A belt countershaft in a robot arm runs in two 10 x 19 x 5 mm ball bearings with a 1.5 mm spacer between their inner rings, and this part holds them. It stands on a flat pad, the datum, and slides 1.5 mm each way on it to tension the belt; three M4 screws come up through slots in the pad, 22.5 mm from the shaft's axis and 120° apart. The lower bearing starts 2 mm below the pad's face, where a 29 mm round recess 5.3 mm deep gives room, and a rotating flange starts 10.2 mm above it. The belt pulls sideways with 260 N at peak, 17.5 mm above the pad; 1,200 are made a year.

Two bearing seats on one axis ask for turning; the three screw lobes are milled afterwards. 6061-T6 is enough: the upper bearing takes 260 x 17 / 6.5 = 680 N, or 7 MPa over its 19 x 5 mm seat.

The hub is 25 mm across and 11 mm high. It dips 1.5 mm into the recess, where it can still slide 1.5 mm each way, and ends 0.7 mm under the rotating flange. The 5.5 mm thick flange has lobes of 5 mm radius, which leave 3 mm round each M4 thread. The threads are in this part because the screws come from below.

Between the seats stays a shoulder 1.4 mm thick with a 17 mm bore. It is 0.1 mm thinner than the spacer, so the upper bearing locates the shaft and the lower one floats. Seats are 19.01 mm, a sliding fit.

CAD program (CadQuery, mm):

```python
"""Bearing housing, modelled about the shaft's axis. z is from the floor under the robot: the pad's face is at z = 204."""

from math import cos, hypot, radians, sin
import cadquery as cq

EDGE = 0.3
BEARING_D = 19
BEARING_W = 5
BEARING_GAP = 1.5
LOWER_BEARING_Z = 202
UPPER_BEARING_Z = LOWER_BEARING_Z + BEARING_W + BEARING_GAP
BEARING_SEAT = BEARING_D + 0.01
BEARING_FLOAT = 0.1
HOUSING_D = 25
HOUSING_Z = 204
HOUSING_T = 5.5
HOUSING_SCREW_R = 22.5
LOBE_R = 5
LOBE_ROOT_R = 16.5
HOUSING_LOW = 202.5
SHOULDER_BORE = 17


def circle_of(diameter, count, start=0):
    return [(diameter / 2 * cos(radians(start + 360 * k / count)), diameter / 2 * sin(radians(start + 360 * k / count))) for k in range(count)]


HOUSING_SCREWS = circle_of(2 * HOUSING_SCREW_R, 3, 60)


def level(z):
    return cq.Workplane("XY", origin=(0, 0, z))


def trefoil():
    """The countershaft housing's flange."""
    flange = level(HOUSING_Z).circle(LOBE_ROOT_R).extrude(HOUSING_T)
    lobe = (
        level(HOUSING_Z)
        .center(HOUSING_SCREW_R / 2, 0)
        .slot2D(HOUSING_SCREW_R + 2 * LOBE_R, 2 * LOBE_R)
        .extrude(HOUSING_T)
    )
    for angle in (0, 120, 240):
        flange = flange.union(lobe.rotate((0, 0, 0), (0, 0, 1), angle))
    return (
        flange.edges("|Z")
        .filter(lambda e: abs(hypot(e.Center().x, e.Center().y) - LOBE_ROOT_R) < 0.01)
        .fillet(7)
        .rotate((0, 0, 0), (0, 0, 1), 60)
    )


BELT_FLANGE_Z = UPPER_BEARING_Z + BEARING_W
LOWER_SEAT_TOP = LOWER_BEARING_Z + BEARING_W + BEARING_FLOAT

# Both bearing seats with their lead-ins, and the shoulder between them
bore = (
    cq.Workplane("XZ")
    .polyline([
        (0, HOUSING_LOW),
        (BEARING_SEAT / 2 + EDGE, HOUSING_LOW),
        (BEARING_SEAT / 2, HOUSING_LOW + EDGE),
        (BEARING_SEAT / 2, LOWER_SEAT_TOP),
        (SHOULDER_BORE / 2, LOWER_SEAT_TOP),
        (SHOULDER_BORE / 2, UPPER_BEARING_Z),
        (BEARING_SEAT / 2, UPPER_BEARING_Z),
        (BEARING_SEAT / 2, BELT_FLANGE_Z - EDGE),
        (BEARING_SEAT / 2 + EDGE, BELT_FLANGE_Z),
        (0, BELT_FLANGE_Z),
    ])
    .close()
    .revolve(360, (0, 0), (0, 1))
)

screw_holes = level(HOUSING_Z).pushPoints(HOUSING_SCREWS).circle(4 / 2).extrude(HOUSING_T)

housing = (
    level(HOUSING_LOW)
    .circle(HOUSING_D / 2)
    .extrude(BELT_FLANGE_Z - HOUSING_LOW)
    .union(trefoil())
    .cut(screw_holes)
    .cut(bore)
)

result = housing
```
